Two uprights hold a solar panel above a school kit car.

- Each end stands in a square pocket, 5.2 mm wide at the floor and 4 mm deep. The two pocket floors are 40.5 mm apart.
- A 2.3 x 10 mm thread-forming screw comes through each pocket's floor, which is 1.5 mm thick, and must pull the part tight onto it.
- Bending: 530 N mm, when a child presses 20 N on the panel's edge. A run into a wall may bring about 900.
- Either end may go down, and any side may face forward.
- Quantity: 40,000 a year, as cheap as possible.

Nothing changes along this part's length, so it is extruded and sawn rather than moulded: a 5 x 5 mm ABS bar with 0.4 mm corners, cut to 40.5 mm. The pocket leaves 0.2 mm for the scatter of an extruded section.

A 1.8 mm bore comes with the extrusion and runs right through. It serves the screws at both ends, each with 8.5 mm of thread, and no drilling is needed. It lies on the neutral axis, where it costs almost no strength.

The section modulus is about 20 mm³, so 530 N mm gives 26 MPa, well within ABS. The wall case gives about 45 MPa, where ABS starts to yield. That is the limit of a 5 mm bar, and needs a test.

CAD program (build123d, mm):

```python
"""Post. Square bar with a bore for a screw at each end."""

from build123d import *

POST_SIDE, POST_R = 5, 0.4
POST_LEN = 40.5
POST_BORE_D = 1.8

with BuildPart() as post:
    with BuildSketch():
        RectangleRounded(POST_SIDE, POST_SIDE, POST_R)
        Circle(POST_BORE_D / 2, mode=Mode.SUBTRACT)
    extrude(amount=POST_LEN)

result = post.part
```
